Beside the folding covers of a tester's column we need a dark, flame-retardant post that hides the column's left edge and joins the other covers. Twelve a year. Measure x to the left from the column's middle, y back from the test axis, z up from the cabinet top.

- Column: flank at x = 130, with a solid flange from y = 385 to 415, up to z = 1,070. It has four M6 threads at y = 398, z = 120, 480, 780 and 1,010.
- Folding cover: runs just inside x = 130.
- Conveyor guard: passes at y = 254; do not touch it.
- Rear cover: its side lies between x = 149 and 152, starts at y = 346 and must be held by the post. Its three screw holes are at y = 356, z = 280, 660 and 1,040.
- Top bar: plugs in with two 10 mm pegs at y = 285 and 325, z = 1,185.
- A 20 g light sensor sits on the front at x = 142, z = 389, with two fixing holes 28 mm apart in height.

The tester is 1,200 high.

Nothing here carries real load, and twelve a year pays for no mould. I rout the whole post from flame-retardant ABS sheet, in one piece.

The visible part is 30 mm thick, 90 deep and 1,200 high. Its front face is at y = 255, 1 mm behind the conveyor guard, so this face must be set with care. The outer edges are rounded by 6 mm.

Behind y = 345 the post steps down to x = 149, and the rear cover laps over that step; three pilot holes take its screws. A wing 9.8 mm thick runs on to y = 412 and lies on the column's flange. Its four upright slots, 9 wide and 13 long, take steel sleeves 10 long, so the screws clamp on steel, the plastic cannot creep loose, and the wing can slide under the 18 mm washers. It has to: ABS gains about 0.07 mm per metre and kelvin on the iron column, so 20 K make 1.2 mm over the 890 mm between the end screws, and in round holes the sleeves would have 0.1 mm of play. The post stands on the cabinet top and grows up from there, by 1.4 mm at the top screw; the slots leave 2 mm either way. The lowest hole is a slot too, since even the 120 mm below it gain 0.17 mm.

Two blind holes of 10.5 mm receive the top bar's pegs, with play for easy fitting. Two small pilot holes in front hold the sensor.

CAD program (build123d, mm):

```python
"""Left edging. The program counts x to the right, so this post lies at negative x."""

from functools import cache
from build123d import *

X, Y, Z = Vector(1, 0, 0), Vector(0, 1, 0), Vector(0, 0, 1)
CUT = Mode.SUBTRACT
CABINET_TOP = 700
STAND_HALF = 130
COLUMN_TOP = 1070
THROAT, EDGING_X, EDGING_BACK, TESTER_HEIGHT = 255, 160, 345, 1200
EDGING_SCREWS, BAR_PEGS = [(398, z) for z in (120, 480, 780, 1010)], [(285, 1185), (325, 1185)]
WING_T = 9.8  # the sleeves are 10 long, so that the wing slides under their washers
SLEEVE_D = 9
SLOT_LENGTH = 13
BRACKET_GRIP = 20
COVER_HALF = 152
COVER_T = 3
COVER_SCREWS = [(356, z) for z in (280, 660, 1040)]
ARM_PIVOT = Vector(200, 334, 1336)
BRACKET_PLATE = (12, (-23, 5), (-40, 16))
BRACKET_SCREWS = [(ARM_PIVOT.Y + sum(BRACKET_PLATE[1]) / 2, ARM_PIVOT.Z + z - CABINET_TOP) for z in (-31, 6)]
ROLLER_D = 108
AXLE_Z = 1020
ROLLER_TOP = AXLE_Z + ROLLER_D / 2
EYE_Z = ROLLER_TOP + 15  # height of the light sensor's beam above the floor
PART_EYE = (-142, EYE_Z - CABINET_TOP)
EYE_SCREWS = ((0, -14), (0, 14))
hole_table = []  # every drilled hole of the pieces built so far, for the shop


def span(size):
    return size if isinstance(size, (tuple, list)) else (-size, size)


def rod(d, points, way, length, mode=Mode.ADD):
    with Locations(*[Plane(Vector(p), z_dir=way) for p in (points if isinstance(points, list) else [points])]):
        Cylinder(d / 2, length, align=(Align.CENTER, Align.CENTER, Align.MIN), mode=mode)


def outline(points):
    """A sketch through corners (u, v) or (u, v, radius)."""
    face = Face(Wire.make_polygon([p[:2] for p in points]))
    for u, v, radius in (p for p in points if len(p) > 2 and p[2]):
        face = face.fillet_2d(radius, [face.vertices().sort_by_distance((u, v, 0))[0]])
    return face


def oblong(u, v, radius=0):
    (u0, u1), (v0, v1) = span(u), span(v)
    return [(u0, v0, radius), (u1, v0, radius), (u1, v1, radius), (u0, v1, radius)]


def prism(axis, limits, sketch, mode=Mode.ADD, taper=0):
    """Extrudes a sketch in (y, z), (x, z) or (x, y) along the axis, from the first limit to the second."""
    start, end = span(limits)
    plane, way = {"x": (Plane.YZ, X), "y": (Plane.XZ, Y), "z": (Plane.XY, Z)}[axis]
    face = Pos(way * start) * (plane * (outline(sketch) if isinstance(sketch, list) else sketch))
    way = way if end > start else -way
    extrude(face if face.normal_at().dot(way) > 0 else -face, amount=abs(end - start), taper=taper, mode=mode)


def drilled(d, points, way, depth, **more):
    rod(d, list(points), way, depth, CUT)
    hole_table.extend(dict(d=d, at=Vector(p), way=way, depth=depth, **more) for p in points)


def on_x(x, points):
    return [(x, y, z) for y, z in points]


def on_y(y, points):
    return [(x, y, z) for x, z in points]


def moved(points, u, v=0):
    return [(a + u, b + v) for a, b in points]


def edging(side):
    """The dark post beside the folding covers; its wing, screwed to the column, is hidden by the rear cover."""
    at = lambda *xs: tuple(side * x for x in xs)
    with BuildPart() as post:
        prism("x", at(STAND_HALF, EDGING_X), [(THROAT, 0), (EDGING_BACK, 0), (EDGING_BACK, TESTER_HEIGHT, 20), (THROAT, TESTER_HEIGHT, 32)])
        outer = post.faces().sort_by(Axis.X)[-1 if side > 0 else 0]
        fillet([e for e in outer.edges() if e.center().Z > 1], 6)
        prism("x", at(STAND_HALF, COVER_HALF - COVER_T), [(THROAT, 0), (368, 0), (368, COLUMN_TOP - 10), (EDGING_BACK, COLUMN_TOP - 10, 12), (EDGING_BACK, COLUMN_TOP + 10), (THROAT, COLUMN_TOP + 10)])
        prism("x", at(STAND_HALF, STAND_HALF + WING_T), oblong((368, 412), (0, COLUMN_TOP - 10)))
        with BuildSketch(Plane.YZ.offset(side * STAND_HALF)):  # upright slots: the post stands on the cabinet top and grows past its sleeves
            with Locations(*EDGING_SCREWS):
                SlotOverall(SLOT_LENGTH, SLEEVE_D, rotation=90)
        extrude(amount=side * WING_T, mode=CUT)
        drilled(2.8, on_x(side * (COVER_HALF - COVER_T), COVER_SCREWS), -side * X, 13)
        drilled(10.5, on_x(side * STAND_HALF, BAR_PEGS), side * X, 12)
        if side > 0:
            drilled(SLEEVE_D, on_x(EDGING_X, BRACKET_SCREWS), -X, BRACKET_GRIP)
            drilled(19, on_x(STAND_HALF, BRACKET_SCREWS), X, EDGING_X - STAND_HALF - BRACKET_GRIP, flat=True)
        else:
            drilled(2.8, on_y(THROAT, moved(EYE_SCREWS, *PART_EYE)), Y, 12)
    return post.part


@cache
def make_left_edging():
    return edging(-1)


result = make_left_edging()
```
